A robot carries three spare arrows in a tube that leans 43° from upright. The tube is 86 mm inside and closed at the bottom by a plug, on which the points rest; the plug's rim fills the lowest 10 mm. We need something just above the plug that keeps the arrows apart and stops them rattling as the cart drives over turf. It will be glued into the tube. The attendant pulls them out and pushes them back with one hand. Arrows weigh 22 g and are 775 mm long, with 5.5 mm shafts, an 8 mm tapered point and vanes that stay above the tube's open end. The shafts must not rub on the tube. Rain may run in. Two a year.

Holding a carbon shaft quietly without scratching it calls for something soft, so this is a disc of foam, 86 mm across to fill the tube and 25 mm thick. It starts 10 mm above the points and therefore meets the full shaft, past the taper. A plain disc would leave no way out for rain: disc and plug would shut the tube, and water would stand on the foam. So the disc has a notch 8 mm wide and 8 mm deep in its edge, at the tube's lower side. The plug's rim covers 3 mm of that depth and leaves 5 mm open. The plug's designer is asked for a 6 mm hole on the same side, 36 mm from the plug's centre and so just inside its rim; without it, water stays in the plug. The foam is closed-cell, since open cells would soak.

The disc is cut by laser, with its notch; the three holes are drilled in a jig. At 5.5 mm, the size of the shaft, they would touch the shafts but not squeeze them, so they are drilled to 4.5 mm. They are grouped toward the tube's lower side and stand at least 21 mm apart. The farthest is 27 mm from the centre, so at the disc its shaft reaches 30 mm and clears the tube's wall by 13 mm.

The disc alone can't keep the shafts off the tube's mouth, 600 mm farther up. At 43° an arrow's weight tips it in the foam with 0.22 N × sin 43° × 365 mm = 55 N mm, and 13 mm of sag at the mouth takes only 0.3 mm of give at the disc's faces, which soft foam has. The shafts would lie on the mouth and rattle there. A soft lining wouldn't do: across the slope two of the holes are only 8 mm apart, which leaves 2.5 mm between shafts that lie side by side, and they would knock together. So the tube's designer is asked for a second piece: half a disc of the same foam, 86 mm across and 25 mm thick, glued into the mouth's lower half. It has three slots, 4.5 mm wide, from its straight edge down to the places of the holes. The shafts' middles lie 26, 6 and 22 mm below that edge; the first is 8 mm to one side of the tube's centre, the second in line with it and the third 14 mm to the other side. The half disc is glued in with the three arrows in place, which line it up. The attendant passes an arrow in above it and presses the shaft down into its slot. Without this piece the arrows rattle.

CAD program (CadQuery, mm):

```python
"""Quiver foam, closed-cell."""

import cadquery as cq

QUIVER_D = 90
ARROWS_AT = [(26, -8), (22, 14), (6, 0)]
ARROW_D = 5.5
SQUEEZE = 1  # the holes are so much smaller than the shafts
NOTCH = 8  # lets rain out at the tube's lower side, which is toward +x
THICKNESS = 25

result = (
    cq.Workplane("XY")
    .circle((QUIVER_D - 4) / 2)
    .pushPoints(ARROWS_AT)
    .circle((ARROW_D - SQUEEZE) / 2)
    .extrude(THICKNESS)
    .cut(
        cq.Workplane("XY")
        .center(QUIVER_D / 2 - 2, 0)
        .rect(2 * NOTCH, NOTCH)
        .extrude(THICKNESS)
    )
)
```
